A rack drive is mounted behind a carriage plate, with its pinion turning in the space between them. Two spacers, one on each side of the pinion, hold the drive at its distance. 240 a year.

Datum: the pinion's axis.

- From the carriage plate to the drive's 12 mm mounting plate: 48 mm.
- M6 screws pass through the mounting plate and into the carriage plate at x = ±51 mm, 4 mm below and 28 mm above the axis.
- The mounting plate slides up and down on its screws to set backlash; the spacers stay put.
- The pinion is 44 mm in diameter. The tips of the rack's teeth pass 18 mm below the axis, across the full width.
- Drive force: up to 1680 N sideways and, from the 20° teeth, 610 N upward, both acting 20 mm below the axis.
- Light oil and dust.

Four round sleeves would do the distance, but each would stand alone on a small foot. One block across each pair of screws resists tilting better and is a single piece to handle.

Flat aluminium bar, 19 × 50.8 mm, already has the section, so the part is sawn a little over length, milled at both ends to 48 mm, two blocks at a time, and drilled twice at 32 mm pitch. The two milled ends are the working faces. They must be parallel and equal in both blocks, since they set the pinion square to the rack. A saw cut 0.2 mm out of square over the block's height would tilt the pinion by 0.1 mm across its 24 mm face.

Centred on its screws, the block reaches 13.4 mm below the axis and clears the rack by 4.6 mm. Its inner side stays 19 mm from the pinion.

Friction carries the drive force. Four M6 screws at about 9 kN each, with a friction of 0.15, hold 1.35 kN apiece, 5.4 kN in all, against a tooth force of 1.8 kN. That force acts 32 mm below the middle of the screws and also twists the mounting plate, so the worst screw carries 0.63 kN, a little under half of what it holds. The faces are wiped free of oil and dust before they are clamped; anodising keeps them from corroding.

CAD program (CadQuery, mm):

```python
"""Drive spacer. z = 0 lies on the mounting plate and +y is up; the origin is 51 mm beside the pinion's axis and 12 mm above it."""

import cadquery as cq

INCH = 25.4
CLEAR = {3: 3.4, 4: 4.5, 5: 5.5, 6: 6.6, 8: 9, 10: 11, 12: 13.5}
GUIDE = {20: dict(w=20, h=17.5, screw=5, seat=9, block_w=44, block_l=77.5, top=30, under=4.6, holes=(36, 32)),
         15: dict(w=15, h=15, screw=4, seat=9.7, block_w=34, block_l=61.4, top=28, under=4.3, holes=(26, 26))}
PINION_FACE = 30
DRIVE_PLATE, DRIVE_SLOTS = (120, 80, 12), [(x, y) for x in (-51, 51) for y in (-4, 28)]
X_REDUCER_Y = GUIDE[20]["top"] + PINION_FACE
SPACER_W, SPACER_H = 0.75 * INCH, 2 * INCH

low, high = DRIVE_SLOTS[0][1], DRIVE_SLOTS[1][1]
length = X_REDUCER_Y - DRIVE_PLATE[2]

result = (
    cq.Workplane("XY")
    .rect(SPACER_W, SPACER_H)
    .extrude(length)
    .pushPoints([(0, s * (high - low) / 2) for s in (-1, 1)])
    .circle(CLEAR[6] / 2)
    .cutBlind(length)
)
```
